- Brings the light of eight small lamps to a television's front panel, and lets infrared and room light back to two sensors.
- Datum: centre of the indicator panel; depth from the fascia face, in mm.
- Lamps: x -45 to 20.8 at 9.4 pitch, 0.5 above centre, on a circuit board whose face is at depth 22. They stand less than 2 high.
- Sensors: behind x 40, same height.
- Indicator window in front: depth 4 to 6, with holes 5.3 x 3.8 for the lamps and 21.3 x 8.3 for the sensors.
- Cabinet wall behind: front face at depth 9, 3 thick, with openings 5.6 x 4.1 and 21 x 10 in line with those holes.
- Panel recess: 108 wide, 16 high.
- No load beyond a fingertip; indoor use.
- One per set, 60,000 a year.

Eight loose light pipes would be eight things to drop, so I join them and the sensor pane on one bar. It is clear acrylic, injection moulded in a polished tool and gated at the bar's end, out of sight.

The bar measures 108 x 14 x 3 mm. Its thickness fills the space between the window's back and the cabinet wall, so those two trap it without screws or glue.

The pipes are 5 x 3.5 mm. In front they pass through the window and end 0.3 mm proud of it. Behind, they run 11 mm to depth 20, 2 mm off the board, which clears the lamps. One degree of draft lets them leave the tool.

The sensor pane is 21 x 8 mm. With the bar behind it, it would be over 5 mm thick, so a pocket 2 mm deep in the back brings it down to 3.3 mm, close to the bar's own thickness.

CAD program (FreeCAD, mm):

```python
"""LED lens. Eight light pipes and the sensors' pane on one bar."""

import math

import FreeCAD as App
import Part
from FreeCAD import Vector

DRAFT = 1
GAP = 0.3
SKIN = 2
CHANNEL_Y = 9
PANEL_W = 108
PANEL_H = 16
PANEL_Y = 4
LAMPS, LAMP_W, LAMP_H, LAMP_UP = [-45 + 9.4 * k for k in range(8)], 5, 3.5, 0.5  # from the panel's middle
SENSOR_X, SENSOR_W, SENSOR_H = 40, 21, 8
CONTROL_Y = 22


def drafted(x, w, h, base, tip):
    """A block w by h at x, from y = base to y = tip, narrowing to the tip by DRAFT."""
    inset = abs(tip - base) * math.tan(math.radians(DRAFT))
    (y1, in1), (y2, in2) = sorted([(base, 0), (tip, inset)])
    return Part.makeWedge(
        x - w / 2 + in1, y1, LAMP_UP - h / 2 + in1,
        LAMP_UP - h / 2 + in2, x - w / 2 + in2,
        x + w / 2 - in1, y2, LAMP_UP + h / 2 - in1,
        LAMP_UP + h / 2 - in2, x + w / 2 - in2,
    )


bar = Part.makeBox(
    PANEL_W, CHANNEL_Y - PANEL_Y - SKIN, PANEL_H - 2,
    Vector(-PANEL_W / 2, PANEL_Y + SKIN, -(PANEL_H - 2) / 2),
)

windows = [drafted(x, LAMP_W, LAMP_H, PANEL_Y + SKIN, PANEL_Y - GAP) for x in LAMPS]
windows.append(drafted(SENSOR_X, SENSOR_W, SENSOR_H, PANEL_Y + SKIN, PANEL_Y - GAP))

# the pipes run to the back
pipes = [drafted(x, LAMP_W, LAMP_H, CHANNEL_Y, CONTROL_Y - 2) for x in LAMPS]

pocket = drafted(SENSOR_X, SENSOR_W - 4, SENSOR_H - 3, CHANNEL_Y, CHANNEL_Y - SKIN)

result = bar.fuse(windows + pipes).cut(pocket)
Part.show(result)
```
